- Axle of a plastic turbine in a water pipe, turning with it at up to 820 rpm.
- Datum: mid length of the axle, z = 0, inlet at +z.
- Turbine: moulded round the axle, gripping it from z = 2 to 9.5.
- Bearings: two blind acetal cups with mouths at z = ±10.5. Each tapers from 3 mm wide to 2.4 over the first 2.1 mm, then narrows steeply to a 1.2 mm hole from 2.7 mm deep.
- Each cup ends in a ceramic ball with its face at z = ±16.2. Total end play 0.4 mm.
- Loads: 0.075 N of wet weight, under 1 N of thrust.
- Bearing drag at 0.2 friction: 8 µN·m at most, or low flows read short.
- Water to 70 °C, no other lubricant. 5,000 a year.

Drag sets the journals: 0.075 N × 0.2 × 0.5 mm radius is 7.5 µN·m, so they are 1 mm across, with 0.2 mm of play in the cups. Between them the shaft is 2 mm thick, for stiffness and for the turbine's grip.

It is turned from stainless 304 bar and knurled where the plastic grips (the knurl is not drawn). Tumbling smooths the journals.

The length is 32 mm, which leaves the 0.4 mm of end play between the balls. Each journal is 4 mm long, so the thick part enters a cup by 1.7 mm at most, with the end play taken up, and stops short of the steep narrowing at 2.1 mm. The end faces are flat, with 0.15 mm chamfers. A flat on a ball touches near the axis, where thrust causes little drag.

The model, in FreeCAD:

```python
"""Shaft."""

import FreeCAD as App
import Part
from FreeCAD import Vector

SHAFT_D, SHAFT_L, SHAFT_CHAMFER = 2, 32, 0.15
JOURNAL_D, JOURNAL_L = 1, 4  # thin journals keep the rotor true to the flow at 10 L/min

journal = Part.makeCylinder(JOURNAL_D / 2, SHAFT_L, Vector(0, 0, -SHAFT_L / 2))
rims = [e for e in journal.Edges if isinstance(e.Curve, Part.Circle)]
journal = journal.makeChamfer(SHAFT_CHAMFER, rims)

body_l = SHAFT_L - 2 * JOURNAL_L
body = Part.makeCylinder(SHAFT_D / 2, body_l, Vector(0, 0, -body_l / 2))

shaft = journal.fuse(body).removeSplitter()

result = shaft
Part.show(result)
```
